Each digit of a robot's hand is pulled by a small gear motor behind its knuckle. This part holds the motor. Datum: the knuckle's pin, with z along the motor's shaft toward the wrist and x toward the back of the hand.

- Motor: 12 x 10 mm, face at z = 26, with a 4 mm pilot 0.8 mm high and two M1.6 threads at y = ±4.5. The screws' heads are 1.6 mm high.
- A cord spool on the shaft, 9 mm across, ends at z = 22.6.
- Knuckle: its flat back lies at x = 7.5, from z = 6 to 15.4. Two M2 screws at y = ±5, z = 10 come through the palm's sheet into it.
- The next digit, with the same part, is 18 mm away sideways, axis to axis.
- Torque on the motor: 0.25 N m at most.
- 100 a year.

The motor's face and the knuckle's back are at right angles, so a bent strip is the shortest way between them. 5052-H32 sheet takes a tight bend. Laser and brake need no tooling of their own for 100 a year.

The gap above the spool sets the thickness. With 1.5 mm sheet the underside is at z = 24.5, which leaves 1.9 mm for screw heads 1.6 mm high. With 2 mm sheet they would foul the spool. The inside of the bend has a radius of 1.5 mm.

The upright leg lies between the palm's sheet and the knuckle, so the same two M2 screws clamp all three. The motor's 0.25 N m come to 25 N on each of these screws, 10 mm apart, which is little.

The strip is 16 mm wide and so leaves 2 mm to the next digit. A 4.2 mm hole takes the motor's pilot and centres it.

CAD program (build123d, mm):

```python
"""Motor bracket."""

from dataclasses import dataclass, replace
from functools import cache
from build123d import *

SHEET = 2
THIN = 1.5
FINGER_WIDE = 16
KNUCKLE_BACK = 7.5
MOTOR_WALL = 26
X, Y, Z = Vector(1, 0, 0), Vector(0, 1, 0), Vector(0, 0, 1)


def facing(way, at=(0, 0, 0), x=None):
    """A place whose z points along way."""
    way = Vector(way).normalized()
    return Location(Plane(at, x or (Y if abs(way.X) > 0.9 else X - way * way.X), way))


def rod(d, start, way, length, mode=Mode.ADD):
    add(Solid.make_cylinder(d / 2, length, Plane(start, z_dir=way)), mode=mode)


def outline(corners):
    """A face inside corners (u, v) or (u, v, radius)."""
    with BuildSketch() as face:
        Polygon(*[c[:2] for c in corners], align=None)
        for c in corners:
            if len(c) > 2 and c[2]:
                fillet(face.vertices().sort_by_distance((c[0], c[1], 0))[0], c[2])
    return upright(face.face())


def upright(face):
    return face if face.normal_at().Z > 0 else -face


ACROSS = {"x": Plane.YZ, "y": Plane.XZ, "z": Plane.XY}


def prism(face, axis, start, end, mode=Mode.ADD):
    """Extrudes a face along an axis; its u, v are (y, z), (x, z) or (x, y)."""
    way = {"x": X, "y": Y, "z": Z}[axis]
    extrude((ACROSS[axis] * face).moved(Pos(way * start)), amount=abs(end - start), dir=way if end > start else -way, mode=mode)


def turned(corners, mode=Mode.ADD):
    """Revolves corners (diameter, z) about z; a third number chamfers that corner."""
    points = []
    for before, c, after in zip(corners[-1:] + corners[:-1], corners, corners[1:] + corners[:1]):
        here = Vector(c[0] / 2, 0, c[1])
        points += [here + (Vector(n[0] / 2, 0, n[1]) - here).normalized() * c[2] for n in (before, after)] if len(c) > 2 else [here]
    revolve(Face(Wire.make_polygon(points)), Axis.Z, mode=mode)


CAP = "ISO4762"
SUNK = "ISO10642"
DOME = "ISO7380"
CLEARANCE = {1.6: 1.8, 2: 2.4, 2.5: 2.9, 2.9: 3.4, 3: 3.4, 4: 4.5, 5: 5.5, 6: 6.6}
HEAD = {1.6: 3, 2: 3.8, 2.5: 4.5, 2.9: 5.5, 3: 5.5, 4: 7, 5: 8.5, 6: 10}


@dataclass(frozen=True)
class Bolts:
    """Like screws that clamp the thickness grip. A seat lies under a head, with z pointing out of the work."""
    kind: str
    d: float
    length: float
    grip: float
    seats: tuple

    def at(self, place):
        return replace(self, seats=tuple(place * seat for seat in self.seats))

    def __add__(self, other):
        return replace(self, seats=self.seats + other.seats)


def bolts(kind, d, length, grip, way, points):
    return Bolts(kind, d, length, grip, tuple(facing(way, p) for p in points))


@cache
def cutter(*corners):
    with BuildPart() as tool:
        turned([(0, corners[0][1]), *corners] + ([(0, corners[-1][1])] if corners[-1][0] else []))
    return tool.solid()


def bore_at(screws, tool):
    add([tool.moved(seat) for seat in screws.seats], mode=Mode.SUBTRACT)


def clear(screws, sunk=0, depth=None):
    """Clearance holes, countersunk for sunk heads, or counterbored by sunk."""
    hole, head, depth = CLEARANCE[screws.d], 2.24 * screws.d, depth or screws.grip
    well = int((1.9 * screws.d if screws.kind == DOME else HEAD[screws.d]) + 1.25) if screws.kind != SUNK else head
    top = [(head, 0), (hole, (hole - head) / 2)] if screws.kind == SUNK else [(well, 0), (hole, 0)] if sunk else [(hole, 0)]
    bore_at(screws, cutter(*([(well, sunk)] if sunk else []), *top, (hole, -depth)))


KNUCKLE_SCREWS = bolts(CAP, 2, 8, SHEET + THIN, X, [(KNUCKLE_BACK + THIN + SHEET, y, 10) for y in (-5, 5)])
GEARMOTOR_SCREWS = bolts(CAP, 1.6, 3, THIN, -Z, [(0, y, MOTOR_WALL - THIN) for y in (-4.5, 4.5)])

back, top = KNUCKLE_BACK + THIN, MOTOR_WALL
with BuildPart() as bracket:
    prism(outline([(back, 6), (back, top, 2 * THIN), (-6, top), (-6, top - THIN), (KNUCKLE_BACK, top - THIN, THIN), (KNUCKLE_BACK, 6)]), "y", -FINGER_WIDE / 2, FINGER_WIDE / 2)
    rod(4.2, (0, 0, top), -Z, THIN, Mode.SUBTRACT)
    clear(GEARMOTOR_SCREWS)
    clear(KNUCKLE_SCREWS)

result = bracket.part
```
